A column of six ribs and six lamps stands on this plate. Datum: column axis; lamps every 60° from the front, ribs midway.
- Below: six posts, radius 106, at the lamps' angles, with 8.8 mm spigots 3 long and M6 screws.
- Ribs: two M5 screws each, 90.5 out and 13.5 to either side; 4 mm dowels at radius 70.
- Lamp holders: M4 screws at radius 83, 3.8 mm pegs at 91.
- Push on the column: 93 N m.
- Cables: two 40 mm grommets at (0, ±28).
- Drain fitting, M5, at (−21, 88); earth screw, M4, at (−36, 30).
- A collar lies on the edge: six M3 screws, radius 116, at the ribs' angles.
- A cover with an opening of radius 124 must pass over it.
- Wiped wet, under ultraviolet light. 500 a year.

All the neighbours meet in one plane, so I choose a disc of S235 with holes, cut by laser and drilled and tapped in a jig where fits and threads matter. Its radius of 121 mm leaves 3 mm to the cover's opening and 5 mm outside the collar's screws.

The ribs' screws lie almost on the straight lines between neighbouring posts, which is the shortest path for the load. The push puts up to 93 / (3 × 0.0905) = 343 N on a rib. With its two screws 13.5 mm off the middle of a 106 mm span, the plate bends with 171 × 0.0395 = 6.8 N m. At 4 mm thick, a strip 30 mm wide less a 5.5 mm hole carries that at about 105 MPa.

The dowel holes are 4.2 mm, loose enough for six ribs to go on together. Drain, earth and collar screws thread straight into the plate. Powder coat resists the wiping; it is masked at threads, at post seats and under the heads of the ribs' screws, which also keeps the column earthed: those screws touch the plate only there.

The part in OpenSCAD (millimetres):

```openscad
// Foot plate.

$fn = 96;

SIDES = [-1, 1];
// clearance holes
CLEAR_4 = 4.5;
CLEAR_5 = 5.5;
PLATE = 4;
POST_HOLE = 9;
DOME_SCREW_R = 116;
FOOT_R = 121;
TUBES = 6;
TUBE_CIRCLE_R = 83;
HOLDER_PEG = 8;
RIB_PORT = [13.5, 90.5];
DOWEL_R = 70;
FOOT_SCREW_R = 106;
CORE_HOLE = [0, 28];
LAMP_HOLE = [0, -28];
DRAIN_AT = [-21, 88];
LOOM_HOLE_D = 40;

// A place at that radius; the angle counts from the front toward +x.
function polar(r, angle) = [r * sin(angle), -r * cos(angle)];

TUBE_ANGLES = [for (k = [0 : TUBES - 1]) k * 360 / TUBES];
RIB_ANGLES = [for (a = TUBE_ANGLES) a + 180 / TUBES];
COLUMN_POSTS = [for (a = TUBE_ANGLES) polar(FOOT_SCREW_R, a)];
DOME_BOLTS = [for (a = RIB_ANGLES) polar(DOME_SCREW_R, a)];
TUBE_PLACES = [for (a = TUBE_ANGLES) polar(TUBE_CIRCLE_R, a)];
HOLDER_PEGS = [for (a = TUBE_ANGLES) polar(TUBE_CIRCLE_R + HOLDER_PEG, a)];
RIB_BOLTS = [for (a = RIB_ANGLES, s = SIDES)
    polar(norm(RIB_PORT), a + s * atan2(RIB_PORT[0], RIB_PORT[1]))];
DOWELS = [for (a = RIB_ANGLES) polar(DOWEL_R, a)];
EARTH_BOLT = [-36, 30];

module holes(d, places) {
    for (p = places)
        translate(p) circle(d = d);
}

linear_extrude(PLATE)
    difference() {
        circle(FOOT_R, $fn = 360);
        holes(POST_HOLE, COLUMN_POSTS);
        holes(CLEAR_5, RIB_BOLTS);
        holes(CLEAR_4, TUBE_PLACES);
        holes(4.2, concat(HOLDER_PEGS, DOWELS));
        holes(LOOM_HOLE_D, [CORE_HOLE, LAMP_HOLE]);
        holes(5, [DRAIN_AT]);
        holes(4, [EARTH_BOLT]);
        holes(3, DOME_BOLTS);
    }
```
